A small hatch in a robot's foot gives access to the encoder batteries, which are changed every few years. Its joint must keep out dust and splashes to IP54.

- Opening in the casting: 104 × 52 mm, corners R8.
- Hatch: flat steel, 140 × 88 mm, 3 mm thick, corners R3.
- Six M4 screws pass through the joint, at x = −62, 0 and 62 mm and z = ±36 mm from the middle.
- Both faces are flat, and the casting's is machined.
- Traces of grease and oil; 0 to 45 °C.
- The seal should survive several openings.
- Quantity: 200 a year.

Six screws at most 72 mm apart hold a 3 mm plate, stiff enough to squeeze solid rubber evenly. Solid NBR stands grease and oil and recovers after each opening, where foam would tear or stay flat.

The sheet is 1.2 mm thick and closes to about 1 mm. The outline copies the hatch, 140 × 88 mm with R3 corners, and the window copies the opening, so nothing hangs into it when the battery is drawn out. That leaves a band 18 mm wide.

Six 4.5 mm holes clear the screws. They lie 8 mm from the outer edge, so rubber closes round each one, and the screws hold the gasket in place while the hatch goes on. It is die cut from sheet in one stroke.

The model, in CadQuery:

```python
"""Hatch gasket, flat on z = 0 with its middle at the origin: the brief's z is y here. HATCH_Z is the height of the hatch's middle above the floor."""

import cadquery as cq

CLEAR = {3: 3.4, 4: 4.5, 5: 5.5, 6: 6.6, 8: 9, 10: 11, 12: 13.5, 14: 15.5, 16: 17.5, 20: 22}

HATCH_Z = 55
HATCH_SCREWS = [(x, HATCH_Z + z) for x in (-62, 0, 62) for z in (-36, 36)]

RUBBER_CUT = 1.2
HATCH_SIZE, HATCH_SPOTS = (140, 88), [(x, z - HATCH_Z) for x, z in HATCH_SCREWS]

window = cq.Workplane("XY").rect(104, 52).extrude(RUBBER_CUT).edges("|Z").fillet(8)

result = (
    cq.Workplane("XY")
    .rect(*HATCH_SIZE)
    .extrude(RUBBER_CUT)
    .edges("|Z")
    .fillet(3)
    .cut(window)
    .faces(">Z")
    .workplane(origin=(0, 0, RUBBER_CUT))
    .pushPoints(HATCH_SPOTS)
    .hole(CLEAR[4])
)
```
